Each side of a robot arm's shoulder needs closing, and one part should fit both. That makes 800 a year.

From the shoulder axis, the casting's face is a half circle of radius 71 mm above, with straight sides down to about −63 mm and a lower edge that bows to about −77 mm. The cover's line ends at −73 mm, with lower corners of radius 44 mm, and lies 6.5 mm outside the edge of the pocket that it closes. M4 threads, 8 mm deep, sit at (±66, 0), (0, 66) and (±54, −57) mm. A foam gasket, 1.0 mm thick when pressed, lies between.

Drive screws are behind it on one side, and a clipped wire loop on the other. Within 50 mm of the axis they stand up to 8 mm proud of the face.

It carries no load from the arm, but takes knocks, leaning hands and cleaning cloths. Technicians remove it on the bench with a hex key, and scuffed ones are replaced.

The outline and screw pattern are symmetrical, so one mould serves both sides. At 800 a year that pays for injection moulding, in ABS coloured right through so that scratches show less.

The shell is 2.5 thick and 15 high. With the gasket there is 13.5 inside at the middle, against 8 for the parts behind. Its face is crowned from bottom to top and falls away in a facet at front and back, with an outer edge of radius 4, so a knock glances off. Sides leaning 8° let it leave the mould. Above and at the sides the outline stays 0.4 inside the casting's, and further in below, so a small mismatch doesn't make a proud edge.

The screws sit in open pockets at the rim, with 2 of room round each 7 mm head. Each pocket has a floor of 3 with a steel sleeve pressed in. The sleeve takes the screw's clamping force, which would make bare ABS creep, and sets the gasket's squeeze.

The model, in build123d:

```python
"""Shoulder cover. Origin on the shoulder axis, y up; z = 0 on the rim, which lies 1.0 off the casting's face."""

import math
from functools import cache
from build123d import *

DRAFT = math.tan(math.radians(1))  # 1 degree; the screw pockets' walls lean by twice this
LIMITER = {3: (3.2, 4.2), 4: (4.3, 5.5)}
HEAD = {3: 5.5, 4: 7, 5: 8.5, 8: 13}
CHEEK_R, CHEEK_LOW, CHEEK_CORNER = 71, 73, 44
CHEEK_SCREWS = [(66, 0), (0, 66), (-66, 0), (-54, -57), (54, -57)]
COVER_WALL, COVER_SEAT = 2.5, 3
GATE_W, GATE_H = 4, 1.5  # a flat on the rim, where the gate is cut off
CHEEK_COVER_H = 15
COVER_BLEND, CHEEK_POCKET = 4, 2  # radius of the outer edge, where the face meets the sides; room round each screw head


def rod(plane, d, z0, z1):
    return Solid.make_cylinder(d / 2, z1 - z0, plane.offset(z0))


def block(x0, x1, y0, y1, z0, z1):
    return Solid.make_box(x1 - x0, y1 - y0, z1 - z0, Plane((x0, y0, z0)))


@cache
def cheek(inset=0):
    """The cover's line on the casting's face, drawn in by the inset."""
    r, low = CHEEK_R - inset, inset - CHEEK_LOW
    with BuildSketch() as outline:
        with BuildLine():
            FilletPolyline((-r, 0), (-r, low), (r, low), (r, 0), radius=CHEEK_CORNER - inset)
            ThreePointArc((r, 0), (0, r), (-r, 0))
        make_face()
    return outline.face()


def notch(r, slope, z0, z1):
    """A round-ended slot that runs out along +x, of radius r at the screw's seat."""
    def section(z):
        s = r + slope * (z - COVER_SEAT)
        return Wire([Edge.make_three_point_arc((0, s, z), (-s, 0, z), (0, -s, z)), *Wire.make_polygon([(0, -s, z), (12 + s, -s, z), (12 + s, s, z), (0, s, z)], close=False).edges()])
    return Solid.make_loft([section(z0), section(z1)], ruled=True)


def gate_of(dome):
    """The middle of a cover's lower rim."""
    box = dome.bounding_box()
    return round(box.center().X), box.min.Y


def pocketed_cover(outer, room, screws, ways, m, round_head=0.6):
    """Outside and inside of a cover whose screws sit in pockets at its rim."""
    places, r = [Pos(*p) * Rot(0, 0, way) for p, way in zip(screws, ways)], HEAD[m] / 2 + round_head
    x, y = gate_of(outer)
    with BuildPart() as outside:
        add([outer, block(x - GATE_W / 2, x + GATE_W / 2, y - 0.1, y + 1, 0, GATE_H)])
        add([p * notch(r, 2 * DRAFT, COVER_SEAT, 25) for p in places], mode=Mode.SUBTRACT)
        add([rod(Plane(p), LIMITER[m][1] - 0.08, -1, COVER_SEAT + 1) for p in places], mode=Mode.SUBTRACT)
    with BuildPart() as inside:
        add(room)
        add([p * notch(r + 2, 2 * DRAFT, -2, 25) for p in places], mode=Mode.SUBTRACT)
    return outside.part, inside.part


def shell_of(outside, inside):
    with BuildPart() as cover:
        add(outside)
        add(inside, mode=Mode.SUBTRACT)
    return cover.part


def cheek_dome(wall):
    """Crowned from bottom to top, with a facet at front and back."""
    outline, h = cheek(0.4 + wall), CHEEK_COVER_H - wall
    with BuildPart() as dome:
        extrude(outline, h + 2, taper=8)
        with BuildSketch(Plane.YZ):
            with BuildLine():
                ThreePointArc((-78, h - 9.5), (0, h), (78, h - 9.5))
                Polyline((78, h - 9.5), (78, 30), (-78, 30), (-78, h - 9.5))
            make_face()
        extrude(amount=90, both=True, mode=Mode.SUBTRACT)
        for way in (-1, 1):
            split(bisect_by=Plane((43 * way, 0, h), z_dir=(0.25 * way, 0.012, 1)), keep=Keep.BOTTOM)
        crown = Shell(dome.faces().filter_by(lambda f: f.normal_at().Z > 0.5))
        fillet([e for e in crown.edges() if math.hypot(e.center().X, e.center().Y) > CHEEK_R - 10], COVER_BLEND - wall)
    return dome.part


@cache
def shoulder_cover_bodies():
    return pocketed_cover(cheek_dome(0), cheek_dome(COVER_WALL), CHEEK_SCREWS, (0, 90, 180, 225, 315), 4, CHEEK_POCKET)


result = shell_of(*shoulder_cover_bodies())
```
